In a motor starter unit the breaker stands well forward of the back panel on two brackets, and this is the lower one, needed 3,000 times a year. Measured in mm from the lower left corner of the panel's front face, M5 screws hold it to the panel at 57 and 107 right, 125 up, and it takes the breaker's long M4 screws from the front at 74 and 109 right, 122.5 up, with the breaker's insulating backing seated 105.5 forward. Its share of the breaker's weight and of the hand force on the switch is about 30 N downward, a 100 N pull on the cabinet door puts about 65 N forward on it, and it must be earthed through the panel.

Two screw faces 105.5 mm apart suggest a U: one strip of 2 mm DC01, punched and bent, with a rear flange for the panel, a flat floor and a front flange for the breaker. At 82 mm wide it reaches past all four screws.

Taken as a plain cantilever, the floor sees (30 × 103.5 + 65 × 14) / (82 × 2² / 6) = 73 MPa at the rear bend. DC01 yields at 140 MPa or more, so a stronger sheet is not needed.

The breaker's screws arrive from the front, so the front flange is tapped and needs no loose nuts. Collars drawn 1.5 mm inward give 3.5 mm of M4 thread, which is five turns. The rear holes are 5.5 mm, for M5 with clearance. The front flange also has two slots 13 mm wide, and the floor two 4.5 mm holes.

The bracket is painted, except in its M4 threads, which are masked: through them the breaker's screws earth the steel switch operator on the breaker's face. Toothed washers under the panel screws bite through the paint to earth the bracket.

CAD program (OpenSCAD, mm):

```openscad
// Lower standoff. As in the brief, x runs forward from the panel's front face and y right from its left edge,
// but z = 0 is the underside of the bracket's floor, 107.5 above the panel's lower left corner.

$fn = 96;
eps = 0.01;

SHEET = 2;
CLEAR_5 = 5.5;  // clearance hole
COLLAR_H = 1.5;  // tapped collars drawn out of the sheet
STANDOFF_Y = [41, 123];
STANDOFF_Z = 107.5;
STANDOFF_PITCH = 121;
STANDOFF_DEPTH = 105.5;
STANDOFF_REAR = 29;
STANDOFF_FRONT = 35;
STANDOFF_SCREW_H = 17.5;
STANDOFF_SCREW_Y = [57, 107];
STANDOFF_SLOT_Y = [58.5, 94];
BREAKER_AT = [91.5, 183];
POLE_PITCH = 35;
MOUNT_SCREWS = [for (u = [-1, 1]) [u * POLE_PITCH / 2, -STANDOFF_PITCH / 2]];
COLLARS = [for (p = MOUNT_SCREWS) BREAKER_AT + p - [0, STANDOFF_Z]];

// Extrudes a YZ profile between two x coordinates.
module pad_x(start, end)
    translate([start, 0, 0])
        rotate([90, 0, 90])
            linear_extrude(end - start) children();

module discs(d, centres)
    for (p = centres) translate(p) circle(d = d);

module slot(width, start, end)
    hull() discs(width, [start, end]);

// A U-shaped area with rounded lower corners.
module trough(inset, r, top)
    hull() {
        for (x = [inset + r, STANDOFF_DEPTH - inset - r])
            translate([x, inset + r]) circle(r);
        translate([inset, inset + r])
            square([STANDOFF_DEPTH - 2 * inset, top - inset - r]);
    }

// The section of the bent strip, with an inner radius of one thickness.
module folded()
    difference() {
        trough(0, 2 * SHEET, STANDOFF_FRONT + eps);
        trough(SHEET, SHEET, STANDOFF_FRONT + 2 * eps);
        translate([-1, STANDOFF_REAR])
            square([SHEET + 2, STANDOFF_FRONT - STANDOFF_REAR + 1]);
    }

// The front view, with the upper corners of the front flange rounded.
module front_outline(r = 3)
    hull() {
        translate([STANDOFF_Y[0], -1])
            square([STANDOFF_Y[1] - STANDOFF_Y[0], 1]);
        discs(2 * r, [for (y = [STANDOFF_Y[0] + r, STANDOFF_Y[1] - r]) [y, STANDOFF_FRONT - r]]);
    }

module bent_sheet()
    intersection() {
        translate([0, STANDOFF_Y[1] + 1, 0])
            rotate([90, 0, 0])
                linear_extrude(STANDOFF_Y[1] - STANDOFF_Y[0] + 2) folded();
        pad_x(-1, STANDOFF_DEPTH + 1) front_outline();
    }

module standoff() {
    middle = (STANDOFF_Y[0] + STANDOFF_Y[1]) / 2;
    face = STANDOFF_DEPTH - SHEET;

    difference() {
        union() {
            bent_sheet();
            pad_x(face - COLLAR_H, face + eps) discs(4 + SHEET, COLLARS);
        }

        pad_x(-eps, SHEET + eps)
            discs(CLEAR_5, [for (y = STANDOFF_SCREW_Y) [y, STANDOFF_SCREW_H]]);

        // Threads through the sheet and through the collars that stand on its face.
        pad_x(face - COLLAR_H - eps, STANDOFF_DEPTH + eps) discs(4, COLLARS);

        translate([0, 0, -eps])
            linear_extrude(SHEET + 2 * eps)
                discs(4.5, [for (y = [middle - 20, middle + 20]) [STANDOFF_DEPTH / 2, y]]);

        for (y = STANDOFF_SLOT_Y)
            pad_x(face - eps, STANDOFF_DEPTH + eps) slot(13, [y, 15], [y, 21]);
    }
}

standoff();
```
